This part closes a camera drone's hull against rain and stiffens the glass-filled nylon tray below; 3,000 a year. In mm from the hull's centre on the seam (x left/y aft, z up), the tray's edge passes ±80/-97, ±80/-92, ±70/-64, ±52/-46, ±52/114 and ±34/150, with a lip 1.5 high standing 1.7 inside it, and 4.4 wide bosses for 2.2 mm screws end at z 0 at ±48/-88, ±46/-35, ±39/47.5 and ±32/132. Leave a front mouth 84 wide and 38 high for a camera, meet a bulkhead at y -75 and the camera bay's side walls, which run forward from it to y -94 at x ±43, all ending at z 21.7, pass leads through the front at ±64 and 8 mm grommets at ±60/-54 and ±52/59, clear 5 high hinge blocks at ±52 from y 70 to 105, feed a 30 mm fan whose top is at 0/-47, z 35.6, hold a board on a 32 mm square round 0/42 at z 33.6, and leave a 28 x 7 port on the left at y -15.5, z 14.3 for a memory card and a USB plug. Water-repellent meshes are glued inside the vents, 28 x 28 over the fan and 48 x 18 in the tail, and a silicone bung shuts the port.

The cover is a large, thin shell with many fittings inside, so I mould it in PC-ABS with 1.5 mm walls. It parts at the seam and opens upward; only the plug's port in the flank needs a slide.

Eight screw wells reach down to the tray's bosses. The tray's glass-filled nylon shrinks differently, so only the pair at y 47.5 fits over its bosses and locates the cover. The other six stand flat and have 3.3 x 2.7 mm slots. Thin ribs tie six of the wells to the shell.

A square duct reaches 1.6 mm down over the fan, so that it draws only outside air, through five slots 2.4 mm wide. Nine shorter slots in the tail let the air out. Ribs come down to the bulkhead and the bay's side walls and leave 0.3 mm. Four bosses under the roof hold the board. Where two wells run out through the steep flanks, their lips are cut back to a blunt edge.

The model, in FreeCAD:

```python
"""Top cover. The seam, where the brief has z 0, lies at z = 60 here; x and y are the brief's."""

import math
import FreeCAD as App
import Part
from FreeCAD import Vector

WALL = 1.5  # moulded shells
RIB = 1  # at its tip
DRAFT = 1
RIB_DRAFT = 0.6
SHUT_OFF = 4  # where a mould's halves meet steel on steel
CORNER_R, ROOT_R = WALL / 2, RIB / 2  # inside corners between walls, and at the roots of ribs
SEAM_GAP = 0.3
BOSS_D, PILOT_D, CLEAR_D, WELL_D = 4.4, 1.85, 2.5, 4.8  # for 2.2 mm thread-forming screws
PILOT_DEPTH = 6
BOARD_T = 1.6
SEAM_Z = 60
ROOF_Z = 102
FRONT_Y = -97
TAIL_Y = 150
WAIST_X, WING_X, WING_Z = 52, 80, 79.5
HULL_PLAN = ((WAIST_X, 0, 0), (WAIST_X, 114, 26), (0, TAIL_Y, 90))  # tail corners
WING_PLAN = ((0, FRONT_Y, -90), (WING_X, 0, 0), (WING_X, -92, 20), (70, -64, 45), (0, -36, 90))
HULL_ABOVE = ((0, FRONT_Y, SEAM_Z, -90, DRAFT), (0, 0, ROOF_Z, 0, 90), (33, 0, ROOF_Z, 0, 48), (WAIST_X, 0, 69, 0, 19),
              (0, 72, ROOF_Z, 90, 80), (0, TAIL_Y, 72, 90, 40), (WAIST_X, 114, 68, 26, 30))
FLANK = HULL_ABOVE[3]
WING_ABOVE = ((0, 0, WING_Z, 0, 90), (70, -64, 70, 45, 40))
HOOD_OPENING = ((42.1, SEAM_Z - 1), (40.4, 90), (31.5, ROOF_Z - 3.5))  # its sides lean 3 degrees, where the mould shuts
BAY_X, BULKHEAD_Y, BULKHEAD_Z = 42, -75, 82  # gimbal bay
COVER_SCREWS = ((48, -88), (46, -35), (39, 47.5), (32, 132))  # a pair at each hinge, so that the cover stiffens the tray
COVER_REGISTER_Y, COVER_SLOT = COVER_SCREWS[2][1], (3.3, 2.7)  # this pair of wells locates the cover; the others are slotted
WELL_LIP_Z, WELL_LIP_W = 77, 4  # where a well runs out through the steep flank, its lip is cut back to a blunt edge
CAMERA_WAY_X = 64  # the shoulder cameras' leads pass the cover's front wall here
GROMMETS = ((60, -54, 45), (WAIST_X, 59, 0))  # x, y and heading of the front and rear lead entries
GROMMET_HOLE = 8
VENT_W, VENT_PITCH = 2.4, 5
OUTLET_Y = 142.5
PORT_Y, PORT_Z, PORT_W, PORT_H = -15.5, 74.3, 28, 7  # for the memory card and the USB plug
BLOCK_T = 5
COMPUTER_AT = (0, -39, 71)
MODULE_Y = -8
NAVIGATION_AT = (0, 42, 92)
NAVIGATION_PATTERN = 32
FAN_S = 30


def sin(degrees):
    return math.sin(math.radians(degrees))


def cos(degrees):
    return math.cos(math.radians(degrees))


def tan(degrees):
    return math.tan(math.radians(degrees))


def paired(places):
    """Places on the left, each followed by its mirror image."""
    return [(side * x, *rest) for x, *rest in places for side in (1, -1)]


def symmetric(half):
    """A closed outline from its +x half."""
    return [*half, *((-x, y) for x, y in reversed(half))]


def corners(width, length):
    return paired(((width / 2, -length / 2), (width / 2, length / 2)))


def facet(x, y, z, heading, rise, offset=0):
    """The placement of a plane, its z axis along the normal."""
    across = Vector(-sin(heading), cos(heading), 0)
    normal = Vector(cos(rise) * cos(heading), cos(rise) * sin(heading), sin(rise))
    return App.Placement(Vector(x, y, z) + normal * offset, App.Rotation(across, normal.cross(across), normal, "ZXY"))


def above(place):
    """A block that fills the space on the upper side of a plane."""
    block = Part.makeBox(2000, 2000, 2000, Vector(-1000, -1000, 0))
    block.Placement = place
    return block


def both_sides(facets):
    return (*facets, *((-x, y, z, 180 - heading, rise) for x, y, z, heading, rise in facets if x))


def from_seam(plan):
    """The drafted walls that run up from a plan at the seam."""
    return (*((x, y, SEAM_Z, heading, DRAFT) for x, y, heading in plan), (0, 0, SEAM_Z - 8, 0, -90))


def faceted(facets, wall, blend):
    """A block trimmed to its facets, edges blended; with a wall, the room inside it."""
    block = Part.makeBox(600, 600, 600, Vector(-300, -300, -300))
    for f in facets:
        block = block.cut(above(facet(*f, offset=-wall)))
    block = block.Solids[0]
    return block.makeFillet(blend - wall, block.Edges)


def taper(x, y, root, tip, d, draft=RIB_DRAFT):
    """A boss or core pin along z, d across at its tip and wider toward its root."""
    height = abs(root - tip)
    return Part.makeCone(d / 2, d / 2 + height * tan(draft), height, Vector(x, y, tip), Vector(0, 0, root - tip))


def wedge(x, y, root, tip, width, length, draft=RIB_DRAFT):
    """A rib, pad or core blade along z, width by length at its tip and larger toward its root."""
    height = abs(root - tip)
    w, l = width / 2, length / 2
    grow = height * tan(draft)
    block = Part.makeWedge(-w - grow, 0, -l - grow, -l, -w, w + grow, height, l + grow, l, w)
    block.Placement = App.Placement(Vector(x, y, root), App.Rotation(Vector(1, 0, 0), 90 if tip > root else -90))
    return block


def inside_corners(part, floors=()):
    """The sharp hollow edges of a part. Level ones on flat faces count only at the heights of floors, so not on the tops of ribs."""
    found = []
    for edge in part.Edges:
        if edge.Degenerated:
            continue
        middle = edge.valueAt(edge.getParameterByLength(edge.Length / 2))
        normals = [face.normalAt(*face.Surface.parameter(middle)) for face in part.ancestorsOfType(edge, Part.Face)]
        if normals[0].cross(normals[-1]).Length < sin(5):
            continue
        if any(abs(normal.z) >= cos(1) for normal in normals) and not any(abs(middle.z - z) < 0.01 for z in floors):
            continue
        # a step off one face and into the other ends in material only at a hollow edge
        step = (normals[0] - normals[-1]).normalize() * 0.01
        if part.isInside(middle + step, 1e-6, False):
            found.append((edge, middle))
    return found


def cover_body(wall=0):
    blend = max(WALL, wall + CORNER_R)
    hull = faceted(both_sides(from_seam(HULL_PLAN) + HULL_ABOVE), wall, blend)
    wing = faceted(both_sides(from_seam(WING_PLAN) + WING_ABOVE), wall, blend)
    return hull.fuse(wing)


def shifted(centre, places):
    return [(centre[0] + x, centre[1] + y) for x, y in places]


GROMMET_SEATS = [facet(side * x, y, SEAM_Z, 90 - side * (90 - heading), 0) for x, y, heading in GROMMETS for side in (1, -1)]
NAVIGATION_SCREWS = shifted(NAVIGATION_AT, corners(NAVIGATION_PATTERN, NAVIGATION_PATTERN))


def boss(x, y, root, tip):
    """A post with the pilot hole of a thread-forming screw."""
    end, inward = Vector(x, y, tip), Vector(0, 0, root - tip)
    pilot = Part.makeCylinder(PILOT_D / 2, PILOT_DEPTH, end, inward)
    countersink = Part.makeCone(PILOT_D / 2 + 0.3, PILOT_D / 2, 0.3, end, inward)
    return taper(x, y, root, tip, BOSS_D).cut(pilot).cut(countersink)


def tower(x, y, seat):
    """A lid's screw well; its foot fits over the boss that ends at seat."""
    well = taper(x, y, ROOF_Z + 2, seat - 1, WELL_D + 2 * RIB + 0.2)
    well = well.cut(Part.makeCylinder(BOSS_D / 2 + 0.15, 1, Vector(x, y, seat - 1)))
    return well.cut(Part.makeCylinder(CLEAR_D / 2, WALL, Vector(x, y, seat)))


def slotted_tower(x, y, seat):
    """A screw well that stands flat on its boss; its hole is long, as mouldings of two materials shrink unlike."""
    well = taper(x, y, ROOF_Z + 2, seat, WELL_D + 2 * RIB + 0.2)
    length, width = COVER_SLOT
    r, s = width / 2, (length - width) / 2
    a, b, c = Vector(x + r, y + s, seat), Vector(x, y + s + r, seat), Vector(x - r, y + s, seat)
    d, e, f = Vector(x - r, y - s, seat), Vector(x, y - s - r, seat), Vector(x + r, y - s, seat)
    slot = Part.Wire([Part.Arc(a, b, c).toShape(), Part.LineSegment(c, d).toShape(),
                      Part.Arc(d, e, f).toShape(), Part.LineSegment(f, a).toShape()])
    return well.cut(Part.Face(slot).extrude(Vector(0, 0, WALL)))


def well_pins(screws, seat):
    return [taper(x, y, ROOF_Z + 4, seat + WALL, WELL_D) for x, y in screws]


def seam_pin(pin, end):
    """A core pin that lies along z in a seam, cut off at end by two faces that lean away from the seam, where the mould shuts."""
    for lean in (SHUT_OFF, -SHUT_OFF):
        pin = pin.cut(above(App.Placement(Vector(0, 0, end), App.Rotation(Vector(1, 0, 0), -lean))))
    return pin


def grommet_holes():
    pin = seam_pin(Part.makeCylinder(GROMMET_HOLE / 2, 8, Vector(0, 0, -4)), 2)
    return [pin.transformed(seat.toMatrix()) for seat in GROMMET_SEATS]


def cover_notches():
    """The hood's mouth, the ways of the camera leads, and room for the rear hinge blocks."""
    outline = [Vector(x, FRONT_Y + 3, z) for x, z in symmetric(HOOD_OPENING)]
    mouth = Part.Face(Part.makePolygon(outline + outline[:1])).extrude(Vector(0, -8, 0))
    mouth = mouth.cut(above(facet(0, FRONT_Y - 1, ROOF_Z, -90, SHUT_OFF)))
    return [mouth, *(wedge(side * CAMERA_WAY_X, FRONT_Y, SEAM_Z - 1, SEAM_Z + 12, 11, 5, draft=3) for side in (1, -1)),
            *(wedge(side * WAIST_X, 87.5, SEAM_Z - 1, SEAM_Z + BLOCK_T + SEAM_GAP, 5, 40, draft=3) for side in (1, -1))]


def cover_vents():
    """Inlets over the fan and outlets in the tail."""
    return [wedge(k * VENT_PITCH, y, ROOF_Z + 2, z, VENT_W, length, draft=DRAFT)
            for y, z, length, count in ((COMPUTER_AT[1] + MODULE_Y, ROOF_Z - 2 * WALL, 22, 2), (OUTLET_Y, 71, 8, 4)) for k in range(-count, count + 1)]


def port_outline(x, r):
    """The service port's rounded outline at x, with corners of radius r about fixed centres."""
    w, h = PORT_W / 2 - 2, PORT_H / 2 - 2
    arcs = [[Vector(x, PORT_Y + y + r * cos(a), PORT_Z + z + r * sin(a)) for a in (start, start + 45, start + 90)]
            for y, z, start in ((w, h, 0), (-w, h, 90), (-w, -h, 180), (w, -h, 270))]
    edges = []
    for arc, following in zip(arcs, arcs[1:] + arcs[:1]):
        edges += [Part.Arc(*arc).toShape(), Part.LineSegment(arc[-1], following[0]).toShape()]
    return Part.Wire(edges)


def port_plug(start, end):
    """The service port's outline along x, drafted for its slide, between two depths outside the flank."""
    x = WAIST_X + 2
    plug = Part.makeLoft([port_outline(x, 2), port_outline(x - 9, 2 - 9 * tan(DRAFT))], True, True)
    return plug.common(above(facet(*FLANK, offset=start))).cut(above(facet(*FLANK, offset=end)))


def cover_corners(part):
    """Those still sharp, but for the slit between each side of the gimbal bay and the flank."""
    return [edge for edge, middle in inside_corners(part, (ROOF_Z - WALL, WING_Z - WALL, WING_Z))
            if not (RIB / 2 < abs(middle.x) - BAY_X < WALL and middle.y < BULKHEAD_Y)]


def make_top_cover():
    mid_wall = cover_body(WALL / 2)

    # closes round the fan, which then draws only outside air
    duct = wedge(0, COMPUTER_AT[1] + MODULE_Y, ROOF_Z, ROOF_Z - 8, FAN_S + 0.8 + 2 * RIB, FAN_S + 0.8 + 2 * RIB)
    duct = duct.cut(wedge(0, COMPUTER_AT[1] + MODULE_Y, ROOF_Z - 9, ROOF_Z + 1, FAN_S + 0.6, FAN_S + 0.6))

    ribs = [wedge(0, BULKHEAD_Y, ROOF_Z, BULKHEAD_Z, 2 * WAIST_X, RIB)]
    ribs += [wedge(0, y, ROOF_Z, z, 2 * WAIST_X, RIB) for y, z in ((-14, ROOF_Z - 6), (86, ROOF_Z - 9))]
    ribs += [wedge(side * (BAY_X + 0.4), (FRONT_Y + BULKHEAD_Y) / 2, ROOF_Z, BULKHEAD_Z, RIB, BULKHEAD_Y - FRONT_Y) for side in (1, -1)]
    ribs += [wedge(x + math.copysign(9, x), y, ROOF_Z, SEAM_Z + 3, 12, RIB) for x, y in paired(COVER_SCREWS[1:])]  # tie the wells to the flanks
    inside = duct.multiFuse(ribs).common(mid_wall)

    posts = [(tower if y == COVER_REGISTER_Y else slotted_tower)(x, y, SEAM_Z) for x, y in paired(COVER_SCREWS)]
    posts += [boss(x, y, ROOF_Z, NAVIGATION_AT[2] + BOARD_T) for x, y in NAVIGATION_SCREWS]
    bosses = posts[0].multiFuse(posts[1:]).common(mid_wall)

    cover = cover_body().cut(cover_body(WALL))
    cover = cover.common(above(App.Placement(Vector(0, 0, SEAM_Z), App.Rotation())))
    cover = cover.fuse(inside).removeSplitter().Solids[0]
    cover = cover.makeFillet(ROOT_R, cover_corners(cover))
    cover = cover.fuse(bosses)
    cover = cover.cut(cover_notches() + grommet_holes())
    cover = cover.cut(well_pins(paired(COVER_SCREWS), SEAM_Z) + cover_vents() + [port_plug(-WALL - 0.3, 1)])
    return cover.cut([wedge(x + math.copysign(WELL_D / 2, x), y, ROOF_Z, WELL_LIP_Z, WELL_LIP_W, WELL_LIP_W, draft=DRAFT) for x, y in paired(COVER_SCREWS[1:2])])


result = make_top_cover()
Part.show(result)
```
